Design the gear that sits on a gear motor's shaft and turns the winding drum of a ceiling lift. The shaft is 12 mm in diameter and reaches 25 mm from the motor's face, with a 4 mm key, 16 mm long, that starts 8 mm from that face and stands 7.5 mm from the axis. The mating wheel has 35 teeth of module 2, 20 degree pressure angle and 10 mm face width, 62 mm from the shaft; its face also begins 8 mm out. The motor gives at most 13 N m at 19 rpm, a few minutes a day, in a dry void. The shop fits 1,000 a year.

The centre distance fixes the tooth count: 2 x 62/2 − 35 = 27 teeth, on a 54 mm pitch circle. At 13 N m the tooth force is 13,000/27 = 481 N. Over a 10 mm face that is about 70 MPa in bending, easy for C45. Pitting at full torque is less certain, so the wear needs checking.

The blank is turned and the teeth hobbed, then the keyway is broached and the part blackened. A hub 28 mm across and 10 mm long makes the bore 20 mm long, so it covers the whole key. With about 12 mm of straight key bearing 1.5 mm high, the flank pressure is 2,170/18 = 120 MPa.

The keyway is 4.1 mm wide, a slip fit. An M5 set screw through the hub presses on the key and stops the gear creeping along the shaft; the hub leaves 6.2 mm of metal there for its thread.

The model, in CadQuery:

```python
"""Pinion. z = 0 is its toothed end, 8 mm from the motor's face; +z points away from the motor."""

from math import acos, cos, degrees, radians, sin, tan
import cadquery as cq

SIDES = (-1, 1)
MODULE = 2
PINION_TEETH = 27
FACE = 10
BACKLASH = 0.2
PINION_HUB = (28, 10)
SET_SCREW_Z = 14.5
SHAFT, KEY, KEYWAY = (12, 25), (4, 16), 7.8  # DIN 6885 key
KEYWAY_W = KEY[0] + 0.1  # a slip fit: the load always bears on one flank, and the set screw on the key
CHAMFER = 0.5


def polar(r, angle):
    return r * cos(radians(angle)), r * sin(radians(angle))


def make_gear(teeth, hub, bore):
    """A 20 degree involute spur gear with a tooth on +x; the hub points to +z."""
    pitch = MODULE * teeth / 2
    base, tip, root = pitch * cos(radians(20)), pitch + MODULE, pitch - 1.25 * MODULE

    def half(r):
        """Half a tooth's angle at that radius."""
        roll = [tan(a) - a for a in (acos(base / pitch), acos(min(base / r, 1)))]
        return 90 / teeth + degrees(roll[0] - roll[1] - BACKLASH / 2 / pitch)

    profile = cq.Workplane("XY").moveTo(*polar(root, -half(root)))
    for at in [360 * k / teeth for k in range(teeth)]:
        left, right = ([polar(r, at + i * half(r)) for r in (root, pitch - MODULE, pitch, tip)] for i in SIDES)
        profile = (
            profile.lineTo(*left[1])
            .threePointArc(left[2], left[3])
            .threePointArc(polar(tip, at), right[3])
            .threePointArc(right[2], right[1])
            .lineTo(*right[0])
            .threePointArc(polar(root, at + 180 / teeth), polar(root, at + 360 / teeth - half(root)))
        )

    return (
        profile.close()
        .extrude(FACE)
        .union(cq.Workplane("XY").circle(hub[0] / 2).extrude(FACE + hub[1]))
        .faces(">Z")
        .workplane(origin=(0, 0, 0))
        .hole(bore)
        .faces(">Z")
        .edges()
        .chamfer(CHAMFER)
    )


keyway = cq.Workplane("XY").box(KEYWAY, KEYWAY_W, FACE + PINION_HUB[1], centered=(False, True, False))
set_screw = cq.Workplane("YZ").center(0, SET_SCREW_Z).circle(5 / 2).extrude(PINION_HUB[0])

result = make_gear(PINION_TEETH, PINION_HUB, SHAFT[0]).cut(keyway).cut(set_screw)
```
